Cover the right flank of a rider truck's drive frame and screen the foot of the equipment on its console. It carries no load beyond knocks from knees and pallets.

Datum: truck centre x = 0, y rearward from the battery box, floor z = 0.
- Side wall: outer face x = 334, y = 430 to 894, z = 360 to 864, tapped M6 at y = 490 and 865, each at z = 385 and 845.
- Console: upper face z = 870, edge x = 334.
- Stop-button housing: starts at z = 985, outer face x = 314, y = 500 to 580.
- A guard plate lies on the wall in front, up to y = 466 and z = 858.
- An arch's foot and leads need y = 428 to 512, z = 588 to 828. Its 28 mm tube rises on past the console at y = 456 to 484, with its inner side at x = 344.

Guard and arch stay on when this cover comes off for service. It is a visible colour panel. One per truck, 50 a year.

A flat panel with one long bend does the job, so it is laser-cut and folded from 2 mm DC01, which bends cleanly and takes paint well.

It lies on the side wall up to z = 872, just above the console. There it leans inward by 9.5° and rises to 985. At that height its outer face is at x = 317, 3 mm outside the stop-button housing, so the two read as one line and no edge stands out to catch clothing. From y = 600 the top slopes down toward the rear.

The upper part stands free, so its front edge is folded inward by 16 mm to stiffen it.

The lower front is cut back to y = 468, 2 mm behind the guard plate, and a notch leaves the arch's room open. The cover thus touches neither, and four screws in 6.6 mm holes hold it. Above the notch the arch's tube stands 8 mm outside it, so it does not come straight off: with the screws out, it is drawn out by 7 mm, slid 62 mm to the rear, which brings its front edge to y = 488, behind the tube, and then taken off sideways.

CAD program (build123d, mm):

```python
"""Right side cover."""

import math
from build123d import *

Y = (0, 1, 0)
Z = (0, 0, 1)
NX = (-1, 0, 0)
UP = (Align.CENTER, Align.CENTER, Align.MIN)
CLEAR = {3: 3.4, 4: 4.5, 5: 5.5, 6: 6.6, 8: 9, 10: 11, 12: 13.5}  # clearance holes
FRAME_W = 668
BULK_Y = 420
FRAME_REAR = 950
SKIRT_T, SKIRT_R, DECK_Z, DECK_T = 6, 50, 345, 15
CONSOLE_Z = 870
DECK_TOP = DECK_Z + DECK_T
SIDE_REAR = FRAME_REAR - SKIRT_R - SKIRT_T
SIDE_SCREWS = [(y, z) for y in (490, SIDE_REAR - 29) for z in (385, 845)]
CHEEK_T, CHEEK_TOP, CHEEK_LEAN = 2, 985, 9.5
SHIELD_Y = (336, 466)
SHIELD_Z = (60, 858)
ARCH_GAP = (428, 512, 588, 828)  # y and z of what guard and side cover leave free for the arch's foot and leads


def at(point, way=Z, across=None):
    """The place whose z points along way."""
    return Plane(point, x_dir=across, z_dir=way).location


def side_view(x=0):
    """Sketch plane (y, z) that extrudes toward +x."""
    return Plane.YZ.offset(x)


def front_view(y=0):
    """Sketch plane (x, z) that extrudes toward -y."""
    return Plane.XZ.offset(-y)


def outline(plane, *corners):
    """A closed sketch; a corner is (u, v) or (u, v, radius)."""
    area = sum(a[0] * b[1] - a[1] * b[0] for a, b in zip(corners, corners[1:] + corners[:1]))
    with BuildSketch(plane) as sketch:
        Polygon(*[c[:2] for c in corners[:: 1 if area > 0 else -1]], align=None)
        for u, v, radius in [c for c in corners if len(c) == 3]:
            fillet(sketch.vertices().sort_by_distance((u, v, 0))[0], radius)
    return sketch.sketch


def panel(plane, u0, u1, v0, v1, radius=0):
    """A rectangle between its edges."""
    return outline(plane, *[(u, v, radius) if radius else (u, v) for u, v in ((u0, v0), (u1, v0), (u1, v1), (u0, v1))])


def folded(plane, thickness, radius, *points):
    """Section of a bent sheet: the points run along one face, and the metal lies to their left."""
    runs = [(Vector(b) - Vector(a)).normalized() for a, b in zip(points, points[1:])]
    near, far = [], []
    for point, a, b in zip(points, runs[:1] + runs, runs + runs[-1:]):
        across = Vector(point) + Vector(-a.Y - b.Y, a.X + b.X) * (thickness / (1 + a.dot(b)))
        turn = a.cross(b).Z
        radii = [(), ()] if abs(turn) < 1e-9 else [(radius + thickness,), (radius,)][:: 1 if turn > 0 else -1]
        near.append((*point, *radii[0]))
        far.append((across.X, across.Y, *radii[1]))
    return outline(plane, *near, *far[::-1])


def block(x0, x1, y0, y1, z0, z1, mode=Mode.ADD):
    with Locations(((x0 + x1) / 2, (y0 + y1) / 2, (z0 + z1) / 2)):
        Box(abs(x1 - x0), abs(y1 - y0), abs(z1 - z0), mode=mode)


def rounds(points, d, way, length, mode=Mode.ADD):
    """Round bosses that start at the points."""
    with Locations(*[at(p, way) for p in points]):
        Cylinder(d / 2, length, align=UP, mode=mode)


def holes(points, d, way, depth):
    rounds(points, d, way, depth, Mode.SUBTRACT)


def on_x(x, points):
    return [(x, y, z) for y, z in points]


side = 1

x, lean = FRAME_W / 2 + CHEEK_T, math.tan(math.radians(CHEEK_LEAN))
knee, length = CONSOLE_Z + 2, (CHEEK_TOP - CONSOLE_Z - 2) * math.hypot(1, lean)
cheek = Plane((x, 0, knee), x_dir=Y, z_dir=(-lean, 0, 1))
with BuildPart() as cover:
    extrude(folded(front_view(SIDE_REAR), CHEEK_T, 2, (x, DECK_TOP), (x, knee), (x - lean * (CHEEK_TOP - knee), CHEEK_TOP)), SIDE_REAR - BULK_Y - 10)
    extrude(folded(cheek.offset(8), CHEEK_T, 2, (BULK_Y + 6, 16), (BULK_Y + 6, 0), (BULK_Y + 20, 0)), length - 8)
    extrude(outline(Plane((x, 0, knee), x_dir=Y, z_dir=(1, 0, lean)), (600, length), (SIDE_REAR, 20), (SIDE_REAR, length + 5), (600, length + 5)), 5, both=True, mode=Mode.SUBTRACT)
    block(x - CHEEK_T, x, BULK_Y, SHIELD_Y[1] + 2, DECK_TOP, SHIELD_Z[1] + 2, Mode.SUBTRACT)  # it comes off with guard and arch in place
    extrude(panel(side_view(x), *ARCH_GAP, 3), -CHEEK_T, mode=Mode.SUBTRACT)
    holes(on_x(x, SIDE_SCREWS), CLEAR[6], NX, CHEEK_T)
    if side < 0:
        mirror(about=Plane.YZ, mode=Mode.REPLACE)

result = cover.part
```
